- The lowest frame member of a 100 kg hospital robot; everything stands on it. Top face 62 above the floor.
- Datum: centreline, y backward.
- Three balls of 152 diameter, centres 76 high, at (0, -308), (±172, 99); axes at -90°, 30° and 150°. Each drive has eight M6 bolts through 41 mm of stack, at (86.3, ±26) from the ball's centre, repeated every 90°. A ring below takes four M5 on a 176 circle, at 45° to the drive's axis.
- Loads: 400 N at the front ball, 290 N at each rear one.
- Two 14 kg batteries in a tray: M5 at (±36, -189) and (±36, 1); M6 tie rods at (±208, -94).
- Six M6 posts: (0, -420), (±189.5, -204), (±253.5, 6), (0, 221).
- A 2 mm skirt surrounds it. Its outside starts at (0, -432), with arcs of 110, 820 and 135 radius that end at headings of 50°, 87° and 180°. Four M4 screws enter from the side at the plate's mid-thickness, 570 and 800 along that outside from the nose, each way.
- A flange below takes ten M4, 12 inside that outline, at 100, 380, 560, 770 and 900 along it from the nose, each way.
- 100 a year.

Nearly every neighbour bolts to a flat top or underside, so this is a plate: 6061-T6, laser-cut, then drilled, tapped and countersunk. At 10 mm it gives the M6 drive bolts 9 mm of thread and leaves room for M4 threads in its edge, where the skirt's side screws enter.

The outline follows the skirt's inside with 0.3 mm of play, so the plate also holds the skirt's shape. The ball openings are 155 mm. Two windows of 140 × 120 mm under the batteries save weight.

The weakest section crosses those windows and the tie-rod holes at y = -94, with about 190 mm of metal left. The front ball gives 400 N × 214 mm = 86 N m there; over 190 × 10² / 6 mm³ that is 27 MPa, low for this alloy even with shocks from door sills.

The post screws are countersunk from below, so the flange can lie flat against the plate.

The part in CadQuery (millimetres):

```python
"""Base plate. Its underside lies on z = 0, which is 52 above the floor."""

import math
import cadquery as cq

NOSE_Y = -432
PLAN = [(110, 50), (820, 87), (135, 180)]  # nose, flank and rear corner: radius, heading at its end
APRON_SCREW_INSET = 12
APRON_SCREWS = [100, 380, 560, 770, 900]
BAND_T = 2
BAND_PLAY = 0.3
HEM_SCREWS = [570, 800]  # the skirt's side screws, along the wall from the nose
PITCH = {3: 0.5, 4: 0.7, 5: 0.8, 6: 1.0}
CLEAR = {3: 3.4, 4: 4.5, 5: 5.5, 6: 6.6}
BALL_R = 76
BALLS = [(0, -308, -90), (172, 99, 30), (-172, 99, 150)]  # place and heading: as far out as the skirt allows
GUIDE_AT = 86.3
FORK_BOLTS = 26
RETAINER_PCD = 176
BASE_T = 10
POST_D, FLANK_POSTS = 20, [300, 520]  # along the wall from the nose: the batteries slide out between them
BATTERY = (197, 165, 170)
BATTERY_Y = -94
TIE_ROD_X = 208
TRAY_SCREWS = (72, 190)


def sin(degrees):
    return math.sin(math.radians(degrees))


def cos(degrees):
    return math.cos(math.radians(degrees))


def ring_of(radius, count, start=45):
    return [(radius * cos(start + 360 * k / count), radius * sin(start + 360 * k / count)) for k in range(count)]


def corners(width, height):
    return [(x * width / 2, y * height / 2) for x in (1, -1) for y in (1, -1)]


def tapped(d, depth):
    """A cutter for a blind tapped hole down from z = 0, with the drill's point."""
    drill = d - PITCH[d]
    drill_depth = depth + 3 * PITCH[d]
    return (
        cq.Workplane("XZ")
        .polyline([
            (0, 0),
            (d / 2, 0),
            (d / 2, -depth),
            (drill / 2, -depth),
            (drill / 2, -drill_depth),
            (0, -drill_depth - 0.3 * drill),
        ])
        .close()
        .revolve(360, (0, 0), (0, 1))
        .val()
    )


def countersink(d):
    """A cutter for an ISO 10642 head that lies flush with z = 0, seen from below."""
    return cq.Solid.makeCone(1.12 * d + 1, d / 2, 0.62 * d + 1, pnt=cq.Vector(0, 0, -1))


def wall_arcs(inset=0.0):
    """The right half's tangent arcs from the nose: centre, radius, heading at start and end."""
    arcs = []
    x, y, heading = 0, NOSE_Y + inset, 0
    for radius, to in PLAN:
        r = radius - inset
        cx, cy = x - r * sin(heading), y + r * cos(heading)
        arcs.append((cx, cy, r, heading, to))
        x, y, heading = cx + r * sin(to), cy - r * cos(to), to
    return arcs


def plan(inset=0.0):
    """A symmetric outline of tangent arcs, drawn in by inset: the base's pointed arch."""
    ends = [(cx + r * sin(to), cy - r * cos(to)) for cx, cy, r, _, to in wall_arcs(inset)]
    left = [(-x, y) for x, y in reversed(ends)]
    outline = cq.Workplane("XY").moveTo(*left[-1]).threePointArc((0, NOSE_Y + inset), ends[0])
    for point in ends[1:]:
        outline = outline.tangentArcPoint(point, relative=False)
    outline = outline.lineTo(*left[0])
    for point in left[1:]:
        outline = outline.tangentArcPoint(point, relative=False)
    return outline.close()


def station(length, inset=0.0):
    """An upright plane on the outline that faces outward, so far along it from the middle of its front; negative lengths lie on the left."""
    rest = abs(length)
    for cx, cy, r, start, end in wall_arcs(inset):
        span = r * math.radians(end - start)
        if rest <= span:
            heading = start + math.degrees(rest / r)
            x, y = cx + r * sin(heading), cy - r * cos(heading)
            break
        rest -= span
    else:
        x, y, heading = cx - rest, cy + r, 180
    if length < 0:
        x, heading = -x, -heading
    return cq.Plane(origin=(x, y, 0), xDir=(cos(heading), sin(heading), 0), normal=(sin(heading), -cos(heading), 0))


def both(lengths):
    return [*lengths, *(-length for length in lengths)]


HEM_PLACES = [station(length) for length in both(HEM_SCREWS)]
APRON_HOLES = [station(length).toWorldCoords((0, 0, -APRON_SCREW_INSET)).toTuple()[:2] for length in both(APRON_SCREWS)]


def on_rim(inset, lengths):
    return [station(length, inset).origin.toTuple()[:2] for length in lengths]


HOUSING_BOLTS = [
    (GUIDE_AT * cos(90 * k) - y * sin(90 * k), GUIDE_AT * sin(90 * k) + y * cos(90 * k))
    for k in range(4)
    for y in (FORK_BOLTS, -FORK_BOLTS)
]
UNITS = [cq.Location((x, y, 0), (0, 0, 1), heading) for x, y, heading in BALLS]
POST_INSET = BAND_T + BAND_PLAY + POST_D / 2  # the posts back the skirt against knocks
REAR_Y = wall_arcs(POST_INSET)[-1][1] + wall_arcs(POST_INSET)[-1][2]
POSTS = on_rim(POST_INSET, [0, *both(FLANK_POSTS)]) + [(0, REAR_Y)]


def on_units(points):
    return [(unit * cq.Location((x, y, 0))).toTuple()[0][:2] for unit in UNITS for x, y in points]


plate = (
    plan(BAND_T + BAND_PLAY)
    .pushPoints(on_units([(0, 0)]))
    .circle(BALL_R + 1.5)
    .pushPoints(on_units(HOUSING_BOLTS) + [(x, BATTERY_Y) for x in (TIE_ROD_X, -TIE_ROD_X)])
    .circle(6 / 2)
    .pushPoints(on_units(ring_of(RETAINER_PCD / 2, 4)) + [(x, BATTERY_Y + y) for x, y in corners(*TRAY_SCREWS)])
    .circle(5 / 2)
    .pushPoints(POSTS)
    .circle(CLEAR[6] / 2)
    .pushPoints(APRON_HOLES)
    .circle(4 / 2)
    .extrude(BASE_T)
)

battery_openings = (
    cq.Workplane("XY")
    .pushPoints([(BATTERY[0] / 2, BATTERY_Y), (-BATTERY[0] / 2, BATTERY_Y)])
    .rect(140, 120)
    .extrude(BASE_T)
    .edges("|Z")
    .fillet(20)
)
plate = plate.cut(battery_openings)

for x, y in POSTS:
    plate = plate.cut(cq.Workplane(obj=countersink(6).moved(cq.Location((x, y, 0)))))

for place in HEM_PLACES:
    hem_hole = tapped(4, 10).moved(cq.Location(place) * cq.Location((0, BASE_T / 2, -BAND_T)))
    plate = plate.cut(cq.Workplane(obj=hem_hole))

result = plate
```
